At the outlet of a band sealer two endless polyurethane belts, 6 mm wide and 4 mm thick, carry the bag's mouth out between them, and each needs an idle pulley to turn round at about 130 rpm. The pulley's axis lies 16.2 mm from the film's plane; the belt should reach 0.1 mm past that plane, while the pulley itself stays clear of the film. Measured forward from the machine's plate, belt and ball bearing (6 x 17 x 6 mm) both lie at 57 to 63 mm, on a fixed shaft with a 9 mm stem behind the bearing and a 9 mm washer in front, and a guard begins at 71.8 mm; the belt is stretched by 3%, which at an assumed 20 MPa is 24 x 20 x 0.03 = 14 N a strand, and 6,000 pulleys are needed a year.

What matters here is the belt's height over the film. A groove floor of 24.6 mm puts the belt's outside at 12.3 + 4 = 16.3 mm from the axis, 0.1 mm past the film's plane. The rims are 32 mm across, so they end 0.2 mm short of it and only the belts grip.

The groove is 6.4 mm wide, 0.2 mm more than the belt on each side, between rims of 1.8 mm. The bearing sits directly under it, so the two strands' 28 N or so don't tilt the pulley.

The bearing is pressed from the front into a 16.99 mm seat, against a ledge 2 mm thick. The ledge's 14.5 mm eye clears the 9 mm stem, and 3.8 mm of metal remains between seat and groove. Groove and seat can be turned in one chucking from free-cutting steel bar, which keeps them concentric. The pulley is chromed.

CAD program (CadQuery, mm):

```python
"""Exit pulley."""

import cadquery as cq

SEAT_606 = 16.99
LEAD_IN = 0.5
WHEEL_D = 49
BAND_T = 0.2
PULLEY_D = 32
GUIDE_W = 6
GUIDE_T = 4
GUIDE_AHEAD = 57
GUIDE_DEEP = GUIDE_T - BAND_T - 0.1  # the guide belts stand out of their grooves, and press on each other
WHEEL_FRONT = 65
GUIDE_GROOVE = (GUIDE_AHEAD - 0.2, GUIDE_AHEAD + GUIDE_W + 0.2)
PULLEY_EYE = 14.5
EDGE = 0.4

groove = (
    cq.Workplane("XY", origin=(0, 0, GUIDE_GROOVE[0]))
    .circle(WHEEL_D / 2)
    .circle(PULLEY_D / 2 - GUIDE_DEEP)
    .extrude(GUIDE_GROOVE[1] - GUIDE_GROOVE[0])
)

result = (
    cq.Workplane("XY", origin=(0, 0, GUIDE_AHEAD - 2))
    .circle(PULLEY_D / 2)
    .extrude(WHEEL_FRONT - GUIDE_AHEAD + 2)
    .faces("<Z or >Z")
    .edges()
    .chamfer(EDGE)
    .cut(groove)
    .faces(">Z")
    .workplane(origin=(0, 0, WHEEL_FRONT))
    .cboreHole(PULLEY_EYE, SEAT_606, WHEEL_FRONT - GUIDE_AHEAD)
    .faces(">Z")
    .edges(cq.selectors.RadiusNthSelector(0))
    .chamfer(LEAD_IN)
)
```
